Mains wiring runs between a control wall and a frame behind it, whose rear face lies 72 mm from the wall; both are 730 mm high but for one wall post, and this part closes one end bay at the back and on top. The bay is 520 mm long, with the next cover beginning at its inner end; over the last 60 mm there, the post rises to 1210 mm. The frame's two rails take M5 screws 15 and 715 mm above its foot. A teacher must be able to lift it off without disturbing any cable but its earth lead, which ends on an M4 screw; 40 are needed a year.

Back and top can be one sheet with a single bend, so there is no corner joint over the mains wiring. It is laser-cut and folded from 1.21 mm 5052 aluminium, which bends without cracking at a radius of one thickness and keeps the cover near 1.4 kg.

The sheet is 519 mm long, 1 mm short of the next cover, so either comes off alone. The top flange reaches 71 mm forward and stops 1 mm before the wall. It passes 1.5 mm over the frame, so the cover seats on the rails and not on its flange. All these gaps are far too narrow for a finger.

Four 5.5 mm holes, 400 mm apart at 15 and 715 mm height, take the screws. A 4.5 mm hole, 300 mm up, is for the earth screw. The sheet has no cable openings, so it can be lifted straight back.

The model, in FreeCAD:

```python
"""Side cover. Closes a bay's wiring space at the back and the top, and comes off by four screws with no cable through it.
It is drawn standing on one end: x runs forward from the frame's rear face, y up from the frame's foot, and z along the bay."""

import math
import FreeCAD as App
import Part
from FreeCAD import Vector

NX, UP = Vector(-1, 0, 0), Vector(0, 0, 1)
SIDES = (-1, 1)
S30_CELL = 30  # T-slot profile, slot 8
GA18 = 1.21
CLEAR = {3: 3.4, 4: 4.5, 5: 5.5, 6: 6.6, 8: 8.5}
DECK_X0 = -633
SILL_X = DECK_X0 - S30_CELL
WALL_X = SILL_X - S30_CELL / 2
WALL_H = 730
MEMBER = 2 * S30_CELL
SIDE_BAY = 400
MID_BAY = 790
WALL_L = 2 * SIDE_BAY + MID_BAY + 4 * MEMBER
WALL_BACK = WALL_X - S30_CELL / 2
CABINET_GAP = 42
CABINET_X = WALL_BACK - CABINET_GAP - S30_CELL / 2
CABINET_BACK = CABINET_X - S30_CELL / 2
CABINET_RAIL_ZS = (S30_CELL / 2, WALL_H - S30_CELL / 2)
COVER_GAP = 1.5
COVER_SEAM = 1
COVER_SCREWS = 400
MID_COVER_L = MID_BAY
SIDE_COVER_L = (WALL_L - MID_COVER_L) / 2 - COVER_SEAM
PANEL_EARTH = (150, 175)
COVER_EARTH_Z = 300
COVER_LIP = WALL_BACK - CABINET_BACK - 1


def folded(lip, height, t):
    """The section of a sheet folded once, with its inside faces at x = 0 and y = height; the inside radius is one thickness."""
    inner, outer = t, 2 * t
    centre = Vector(inner, height - inner, 0)
    diagonal = Vector(-math.sqrt(0.5), math.sqrt(0.5), 0)
    a, b = Vector(-t, 0, 0), Vector(-t, centre.y, 0)
    c, d = Vector(centre.x, height + t, 0), Vector(lip, height + t, 0)
    e, f = Vector(lip, height, 0), Vector(centre.x, height, 0)
    g, h = Vector(0, centre.y, 0), Vector(0, 0, 0)
    edges = [
        Part.LineSegment(a, b).toShape(),
        Part.Arc(b, centre + diagonal * outer, c).toShape(),
        Part.LineSegment(c, d).toShape(),
        Part.LineSegment(d, e).toShape(),
        Part.LineSegment(e, f).toShape(),
        Part.Arc(f, centre + diagonal * inner, g).toShape(),
        Part.LineSegment(g, h).toShape(),
        Part.LineSegment(h, a).toShape(),
    ]
    return Part.Face(Part.Wire(edges))


def cover_holes(length):
    screws = [Part.makeCylinder(CLEAR[5] / 2, GA18, Vector(0, z, (length + s * COVER_SCREWS) / 2), NX)
              for s in SIDES for z in CABINET_RAIL_ZS]
    earth = Part.makeCylinder(CLEAR[4] / 2, GA18, Vector(0, COVER_EARTH_Z, length / 2 - PANEL_EARTH[0]), NX)
    return [*screws, earth]


cover = folded(COVER_LIP, WALL_H + COVER_GAP, GA18).extrude(UP * SIDE_COVER_L)
cover = cover.cut(cover_holes(SIDE_COVER_L))

result = cover
Part.show(result)
```
